Three control boards of a spraying drone, each 40 × 46 × 1.6 mm, sit side by side at 53 mm pitch over a carrier board, and each needs a lid that keeps water out, sheds its heat and screens it from the 2.4 and 5.8 GHz radio next door. Measured from the middle of the lid's lower edge, M3 screws come up through the carrier at x ±19.5, y ±28.5 mm and squeeze a 2.5 mm rubber seal to 2 mm; the control board is held inside with its underside 3.8 mm up, by M3 screws from below at x ±15, y ±18 mm. One of the boards has a pressure sensor that must feel the outside air. The yearly need is 60,000, all alike.

Heat and screening both ask for metal, and 60,000 a year with fins and bosses asks for die casting, here in A380. A moulded lid would hold the heat in and let the radio through. But metal alone doesn't screen: a plain rubber seal would leave a 2 mm slot round the rim, bridged only by screws up to 57 mm apart, and half a wave is 62 mm long at 2.4 GHz and 26 mm at 5.8 GHz, so the radio would get in there. The lid's rim is therefore masked from the paint and has only a thin, conductive conversion coat against corrosion. The seal's designer is asked for electrically conductive rubber, again 2.5 mm thick, filled with silver-plated aluminium, which suits an aluminium rim in the wet. The carrier's designer is asked for a bare, gold-plated ground track 3 mm wide under the rim, joined by vias every 3 mm to a ground layer that closes the lid's underside.

The lid is 48 × 66 mm, which leaves 5 mm to its neighbour, and 14 mm high with 1.8 mm walls and 2° of draft. Four corner bosses reach the rim and take the carrier's screws. Four more end 5.4 mm up, where the control board's upper face lies, and lead its heat to the roof. All eight threads are blind, so no water follows them in.

Nine fins, 2 mm thick and 6 mm high, stand on the roof in the direction of pull. Between two of them a 2 mm hole, to be closed by a vent membrane, lets the pressure sensor breathe. Threads and vent are machined after casting.

CAD program (build123d, mm):

```python
"""Module cover."""

from collections import namedtuple
from math import copysign, radians, sin, tan
from build123d import *

CROSS_LEVEL = (20, 80)
LAMP_SCREWS = [(x, y) for x in (-17, 17) for y in (-21, 21)]
MODULE_SIZE = (48, 66)
MODULE_SCREWS = [(x, y) for x in (-19.5, 19.5) for y in (-28.5, 28.5)]
BOARD_T = 1.6
BOARDS = {"controller": (108, 66, [(x, y) for x in (-47, 47) for y in (-27, 27)]),
          "power": (150, 82, [(x, y) for x in (-46, 46) for y in (-35, 35)]),
          "signal": (270, 150, [(x, y) for x in (-CROSS_LEVEL[1], CROSS_LEVEL[1]) for y in (-62, 0, 62)]),
          "module": (40, 46, [(x, y) for x in (-15, 15) for y in (-18, 18)]),
          "lamp": (40, 82, LAMP_SCREWS)}
CUT = Mode.SUBTRACT


def rod(a, b, d, d_end=None):
    """A cylinder or cone from a to b."""
    way = Vector(b) - Vector(a)
    seat = Plane(a, z_dir=way)
    return Solid.make_cone(d / 2, d_end / 2, way.length, seat) if d_end and d_end != d else Solid.make_cylinder(d / 2, way.length, seat)


def peg(x, y, z0, z1, d, draft=0):
    """An upright boss or core pin, d across at z0, which narrows toward z1 by its draft."""
    return rod((x, y, z0), (x, y, z1), d, d - 2 * abs(z1 - z0) * tan(radians(draft)))


def oblong(x0, x1, y0, y1, r=0):
    (x0, x1), (y0, y1) = sorted((x0, x1)), sorted((y0, y1))
    return [(x0, y0, r), (x1, y0, r), (x1, y1, r), (x0, y1, r)]


def sketch(corners, z=0, inset=0):
    """A closed outline through corners (x, y) or (x, y, radius), moved inward by inset."""
    points = [Vector(c[0], c[1], z) for c in corners]
    hand = copysign(1, sum(a.cross(b).Z for a, b in zip(points, points[1:] + points[:1])))
    marks = []
    for k, (p, c) in enumerate(zip(points, corners)):
        back, on = (points[k - 1] - p).normalized(), (points[(k + 1) % len(points)] - p).normalized()
        half, middle, convex = radians(back.get_angle(on)) / 2, (back + on).normalized(), copysign(1, on.cross(back).Z * hand)
        p += middle * (convex * inset / sin(half))
        r = max(c[2] - convex * inset, 0.3) if c[2:] and c[2] else 0
        marks.append([p + back * (r / tan(half)), p + middle * (r / sin(half) - r), p + on * (r / tan(half))] if r else [p])
    edges = []
    for mark, following in zip(marks, marks[1:] + marks[:1]):
        edges += [Edge.make_three_point_arc(*mark)] if mark[1:] else []
        edges += [Edge.make_line(mark[-1], following[0])] if (mark[-1] - following[0]).length > 1e-4 else []
    return Wire(edges)


def pad(corners, z0, z1, draft=0, inset=0, on=Plane.XY):
    """An outline extruded from z0 to z1; it narrows toward z1 by its draft."""
    if not draft:
        return on * Solid.extrude(Face(sketch(corners, z0, inset)), (0, 0, z1 - z0))
    return on * Solid.make_loft([sketch(corners, z0, inset), sketch(corners, z1, inset + abs(z1 - z0) * tan(radians(draft)))], True)


def turned(corners):
    """A half section (r, z) or (r, z, radius) revolved about z."""
    return Solid.revolve(Plane.XZ * Face(sketch(corners)), 360, Axis.Z)


Bore = namedtuple("Bore", "at along d depth kind", defaults=["drilled"])      # kind: drilled, reamed, tapped (through) or blind (tapped)
PITCH = {2.5: 0.45, 3: 0.5, 4: 0.7, 5: 0.8, 6: 1, 8: 1.25}                    # ISO coarse threads


def drill(bores):
    """Cuts holes; a blind thread ends in its tap drill's hole."""
    for b in bores:
        seat = Plane(b.at, z_dir=b.along)
        if b.kind == "blind":
            core, deep = (b.d - PITCH[b.d]) / 2, b.depth + 3 * PITCH[b.d]
            add(seat * turned([(0, -1), (b.d / 2, -1), (b.d / 2, b.depth), (core, b.depth), (core, deep), (0, deep + 0.6 * core)]), mode=CUT)
        else:
            add(seat * peg(0, 0, -1, b.depth, b.d), mode=CUT)


def tub(corners, z0, z1, r, draft=1.5, wall=0, on=Plane.XY):
    """A drafted body from its rim at z0 to its crown at z1, whose edge is rounded; with wall, the room inside it."""
    way = copysign(1, z1 - z0)
    body = pad(corners, z0, z1 - way * wall, draft, wall)
    return on * body.fillet(max(r - wall, 0.6), body.faces().sort_by(Axis.Z)[-1 if way > 0 else 0].edges())


Z = Vector(0, 0, 1)
MODULE_OUTLINE = oblong(-MODULE_SIZE[0] / 2, MODULE_SIZE[0] / 2, -MODULE_SIZE[1] / 2, MODULE_SIZE[1] / 2, 4.5)
MODULE_H = 14
MODULE_BOARD_Z = 3.8
MODULE_THREADS = [*(Bore((x, y, 0), Z, 3, 7, "blind") for x, y in MODULE_SCREWS), *(Bore((x, y, MODULE_BOARD_Z + BOARD_T), Z, 3, 4.5, "blind") for x, y in BOARDS["module"][2])]
VENT_HOLE = Bore((2.5, 18, MODULE_H - 1.8), Z, 2, 2.5)       # between two fins, over a membrane stuck inside the roof: the barometer breathes through it
cast = False

with BuildPart() as cover:
    add(tub(MODULE_OUTLINE, 0, MODULE_H, 2.5, 2))      # the rim stays bare of paint, for the conductive seal
    add(tub(MODULE_OUTLINE, 0, MODULE_H, 2.5, 2, 1.8), mode=CUT)
    add([peg(b.at[0], b.at[1], b.at[2], MODULE_H - 1, 6 if b.at[2] else 6.4, -1.5) for b in MODULE_THREADS])
    add([pad(oblong(x - 1, x + 1, -29, 29), MODULE_H - 0.5, MODULE_H + 6, 2.5) for x in range(-20, 21, 5)])
    drill([] if cast else [*MODULE_THREADS, VENT_HOLE])

result = cover.part
```
